An energy chain runs in a steel trough, and flanged rollers hold up its returning run. Design the post that carries one end of a roller's axle; each roller has two, facing each other, and we need 2,400 posts a year.

Heights are from the trough's floor. The trough is 199.2 mm wide inside, with 2 mm walls 61.5 mm high. The axle's centre is at 122 mm; its end is tapped M6 and its length can be cut to suit. The chain's fixed end, 182.5 mm wide, must slide along the floor between the posts. The carriage passes at 195 mm.

A roller carries 32 N. Allow 100 N sideways at the axle in case the chain rubs on a flange. The place is dusty, and the rollers are fitted before the trough is laid.

The post has to fit between the trough's wall and the sliding chain end, which leaves (199.2 − 182.5)/2 = 8.3 mm. Flat bar of 50.8 × 6.35 mm fits, with 2 mm to spare beside the chain end. Nothing needs bending, so I saw it to 135 mm, drill, tap and powder coat it. Its foot ends 3 mm above the floor, because a fold in 2 mm sheet leaves a radius of about 2 mm in the trough's corner: with a square foot down there, flat against the wall, the post would sit some 2 mm too high for its screws. The threads are 37 mm and the axle's hole 119 mm above the foot.

Two M6 threads, 28 mm apart and 40 mm up, take screws from outside through the trough's wall. The pair stops the post from tilting, and no nut stands in the chain's way. A 6.6 mm hole at 122 mm takes the axle's screw.

With 100 N sideways, the arm from the threads to the axle is 82 mm. Across the two holes 38.8 mm of width is left, so the stress is 8,200/(38.8 × 6.35²/6) = 31 MPa, far below the steel's 235.

The model, in CadQuery:

```python
"""Roller post. The trough's floor, from which the heights are given, is at z = 17.88, and the trough's middle at y = 0."""

import cadquery as cq

CLEARANCE = {3: 3.4, 4: 4.5, 5: 5.5, 6: 6.6, 8: 9, 10: 11, 12: 13.5, 16: 18}
HEAVY = 6.35

FOOT = (101.6, 920, 15.88)
TROUGH = (203.2, 63.5, 2)
TROUGH_Z = FOOT[2] + TROUGH[2]
CHAIN_RADIUS = 75
CHAIN_WIDTH = 145
ROLLER_GAP = 3
ROLLER_TREAD = (50, CHAIN_WIDTH + 5)
ROLLER_Z = TROUGH_Z + 2 * CHAIN_RADIUS - ROLLER_GAP - ROLLER_TREAD[0] / 2
ROLLER_POST = (50.8, HEAVY, 135)
ROLLER_POST_Z = TROUGH_Z + 3  # its foot, clear of the radius in the trough's fold
ROLLER_POST_Y = TROUGH[0] / 2 - TROUGH[2] - ROLLER_POST[1]  # its inner face
ROLLER_POST_SCREWS = [(-14, TROUGH_Z + 40), (14, TROUGH_Z + 40)]
ROLLER_POST_SCREW_SIZE = 6
ROLLER_AXLE_SCREW = [(0, ROLLER_Z)]
ROLLER_AXLE_SCREW_SIZE = 6


wide, thick, high = ROLLER_POST
post = (
    cq.Workplane("XZ", origin=(0, -ROLLER_POST_Y, 0))
    .moveTo(0, ROLLER_POST_Z + high / 2)
    .rect(wide, high)
    # Tapped holes, through the post
    .pushPoints(ROLLER_POST_SCREWS)
    .circle(ROLLER_POST_SCREW_SIZE / 2)
    # Clearance hole
    .pushPoints(ROLLER_AXLE_SCREW)
    .circle(CLEARANCE[ROLLER_AXLE_SCREW_SIZE] / 2)
    .extrude(thick)
)

result = post
```
